Each of a robot's two eyes is a tinted lens with a ring of lamps behind it. We need the holder that sets both in the face, 300 a year.

Datum: the eye's axis and the face's outer surface at its centre. The face is curved ABS, 2.5 mm thick, with a 44 mm hole; at the hole's edge its surface has fallen away about 2 mm. The holder goes in from behind.

The acrylic lens is 36 mm across and 4 mm thick, goes in from the front, and should sit 4 mm deep. The round lamp board is 58 mm across with two 3.2 mm holes 48 mm apart. Its front should be 10 mm behind the lens, so that the lamps blend. The board must be replaceable from inside the head.

There is no load beyond a curious finger on the lens.

Since the lens enters from the front and the board from behind, the holder is a stepped ring with a ledge between them.

Its 43.7 mm rim fits the face's hole with a 0.15 mm glue line and ends 2 mm deep, level with the curved face at the hole's edge. From there a sloping dish leads in to the lens.

The lens lies in a 36.3 mm seat on a ledge with a 32 mm opening. A finger's push therefore goes into the ledge and not only into the lens's glue. Behind the face a 56 mm flange gives the bonding area, and its front slopes back to follow the curve, from 4.6 mm deep at the rim to 5.9 mm at the flange's edge. The face's inside is about 4.5 mm deep at the hole's edge (2 mm fall plus 2.5 mm wall). A front that started at 5.5 mm would stand 1 to 2 mm clear, and pushing it home would bring the lens over 1 mm too far forward. The face is flatter toward the nose, so this front still stands 0.1 to 0.8 mm clear round the hole. A bead of gap-filling polyurethane, laid 1.5 mm high, fills that, and the rim is held level with the hole's edge until it sets; even pushed on until the flange touches, the holder brings the lens less than 0.5 mm too far forward.

Two 7 mm posts reach 18 mm deep and carry the board 10 mm behind the lens. Their 2.3 mm pilot holes take thread-forming screws, so the board comes off alone.

I sinter it in PA12 and paint it white like the face; 300 a year do not earn a mould.

The part in CadQuery (millimetres):

```python
"""Eye socket. The dish round the lens, with the posts of the lamp board behind."""

import math
import cadquery as cq


def sin(degrees):
    return math.sin(math.radians(degrees))


def cos(degrees):
    return math.cos(math.radians(degrees))


def circle(diameter, count, start=0):
    """The places on a bolt circle."""
    return [(diameter / 2 * cos(start + 360 * k / count), diameter / 2 * sin(start + 360 * k / count)) for k in range(count)]


PILOT = 2.3  # for 2.9 thread-forming screws
BOND = 0.15
EYE_D = 44
EYE_SINK = 4
LENS_D = 36
LENS_T = 4
EYE_BOARD_D, EYE_BOARD_DEPTH, EYE_SCREWS = 58, 18, circle(48, 2)


def turned(*profile):
    """A body of revolution about Z through (diameter, z) corners."""
    return (
        cq.Workplane("XZ")
        .polyline([(d / 2, z) for d, z in profile])
        .close()
        .revolve(360, (0, 0), (0, 1))
    )


rim, floor = EYE_D - 2 * BOND, -EYE_SINK - LENS_T
socket = turned((rim, -2), (rim - 1.6, -2), (LENS_D + 0.3, -EYE_SINK), (LENS_D + 0.3, floor), (LENS_D - 4, floor), (LENS_D - 4, floor - 2),
                (EYE_BOARD_D - 2, floor - 2), (EYE_BOARD_D - 2, floor + 2.1), (rim, floor + 3.4))  # the flange's front follows the face's inside

back = cq.Workplane("XY", origin=(0, 0, -EYE_BOARD_DEPTH))
bosses = back.pushPoints(EYE_SCREWS).circle(7 / 2).extrude(EYE_BOARD_DEPTH + floor)
holes = back.pushPoints(EYE_SCREWS).circle(PILOT / 2).extrude(9)

result = socket.union(bosses).cut(holes)
```
